Thirty of these stand round an axis and carry current from a breaker's arm to a round fixed contact. Radii are from the axis, heights from the rear datum plane, in mm.

- Fixed contact: radius 24.5, up to 1 off centre, entering from the front down to height 25.5. If off centre, it swings the whole cluster into line on the arm as it enters. Touch it at height 48.5 or above.
- Arm: radius 30 up to height 1.5, then 23.5 up to 5; groove of radius 21 from 5 to 13.5; then a half-round bead of radius 23.5 to climb and hold behind.
- Two rings, heights 1.5 to 3.5 and 39 to 41, solid from radius 27.5 to 32. Slots 5.6 wide run outward from there, two fingers in each. The front ring locates the finger lengthwise.
- Four ring springs, coil Ø6, centred on radius 40.5 at heights 8, 16.5, 45 and 53, press 8 N each.
- Per finger: 42 A; 1,050 A for 4 s; 60 N inward in a fault.
- Overall height limit 65.
- 1,800,000 a year.

Current and number call for hard copper strip, stamped as one flat outline and silver plated. At 2.5 mm thick, two fit a slot with 0.6 mm to spare before plating.

The front nose, R4 at height 50.5, rests at radius 23.9, so the contact lifts it 0.6 mm and takes the spring force off the ring. A 45° ramp leads in. The rear nose rests at radius 19.9 and is lifted 1.1 mm in the groove. Its 45° lead-in climbs the bead, and its steep top holds behind it.

Climbing means 3.6 mm of lift, a 6.8° rock on the front ring. The notch is therefore 3 mm wide over the 2 mm ring and 4 mm deep with rounded lips, which allows about 8°.

Between the noses the edge is cut back to radius 28, clear of the contact. The tail is cut back to 32, where it rests on the rear ring. The narrowest copper, 6.5 x 2.5 mm between notch and spring seat, carries 2.6 A/mm². Edges are rounded to R0.4 so that the noses slide without scraping.

The model, in build123d:

```python
"""Finger."""

from math import radians, sin, sqrt, tan
from build123d import *

HEIGHT = 59
FIXED_CONTACT = 49  # tulip 49: the fixed contact of a 1250 A breaker truck
ARM_SEAT = 42
FRONT_LIFT, REAR_LIFT = 0.6, 1.1  # of the noses on their mates
FRONT_BORE, REAR_BORE = FIXED_CONTACT - 2 * FRONT_LIFT, ARM_SEAT - 2 * REAR_LIFT
RING_T = 2
FRONT_RING_Z = 39
FRONT_RING_TOP = FRONT_RING_Z + RING_T
SLOT_ROOT = 32
COIL_D = 6
GARTER_R = 40.5  # stretched to this circle a spring pulls 34 N; on the mates 38 N, which gives 16 N at each nose
SPRING_Z = (53, 45, 16.5, 8)
FINGER_T = 2.5
BACK, WAIST = 40.5, 28
NOSE_Z, NOSE_R = 50.5, 4
REAR_NOSE_Z, REAR_NOSE_W, REAR_NOSE_R = 10.5, 8, 2.5  # its crown, its width in the arm's groove, its rounding
REAR_NOSE_TOP = REAR_NOSE_Z + REAR_NOSE_R
LEAD_IN = 4.2  # ramp at 45 degrees under the rear nose: its mouth is wider than the arm's bead
NOTCH_PLAY = 0.5  # each side of the front ring, so that a finger can rock on it
SEAT_FLANK, SEAT_LIP = 30, 1
SEAT_PRESS = 0.2  # the springs press on their seats, and are drawn this far into them
CORNER, BLEND, LIP = 1.25, 3, 0.5
EDGE_R = 0.4  # tumbled on both sides, so that no nose bears on a sharp corner


def front_nose():
    tip = FRONT_BORE / 2 + NOSE_R * (1 - sqrt(2))  # ramp and flank run to it at 45 degrees
    return [(tip + HEIGHT - NOSE_Z, HEIGHT, BLEND), (tip, NOSE_Z, NOSE_R), (WAIST, NOSE_Z + tip - WAIST, BLEND)]


def rear_nose():
    tip, low = REAR_BORE / 2, REAR_NOSE_TOP - REAR_NOSE_W  # its square top holds behind the bead
    return [(WAIST, REAR_NOSE_TOP, BLEND), (tip, REAR_NOSE_TOP, REAR_NOSE_R),
            (tip, low + LEAD_IN, REAR_NOSE_R), (tip + LEAD_IN, low, CORNER)]


def finger_outline():
    """Corners as (radius, height, rounding): up the back, then down the contact edge."""
    seat_tip = GARTER_R + SEAT_PRESS - COIL_D / 2 / sin(radians(SEAT_FLANK))
    mouth = (BACK - seat_tip) * tan(radians(SEAT_FLANK))
    seats = [corner for z in sorted(SPRING_Z)
             for corner in ((BACK, z - mouth, SEAT_LIP), (seat_tip, z, COIL_D / 2), (BACK, z + mouth, SEAT_LIP))]
    high, low = FRONT_RING_TOP + NOTCH_PLAY, FRONT_RING_Z - NOTCH_PLAY
    notch = [(WAIST, high, LIP), (SLOT_ROOT, high, NOTCH_PLAY), (SLOT_ROOT, low, NOTCH_PLAY), (WAIST, low, LIP)]
    tail = [(SLOT_ROOT, REAR_NOSE_TOP - REAR_NOSE_W, CORNER), (SLOT_ROOT, 0, CORNER)]
    return [(BACK, 0, CORNER), *seats, (BACK, HEIGHT, CORNER), *front_nose(), *notch, *rear_nose(), *tail]


corners = finger_outline()
with BuildPart() as finger:
    with BuildSketch() as profile:
        Polygon(*[corner[:2] for corner in corners], align=None)
        for x, y, radius in corners:
            fillet(profile.vertices().sort_by_distance((x, y, 0))[0], radius)
    extrude(amount=FINGER_T / 2, both=True)
    fillet(finger.faces().filter_by(Axis.Z).edges(), EDGE_R)

result = finger.part
```
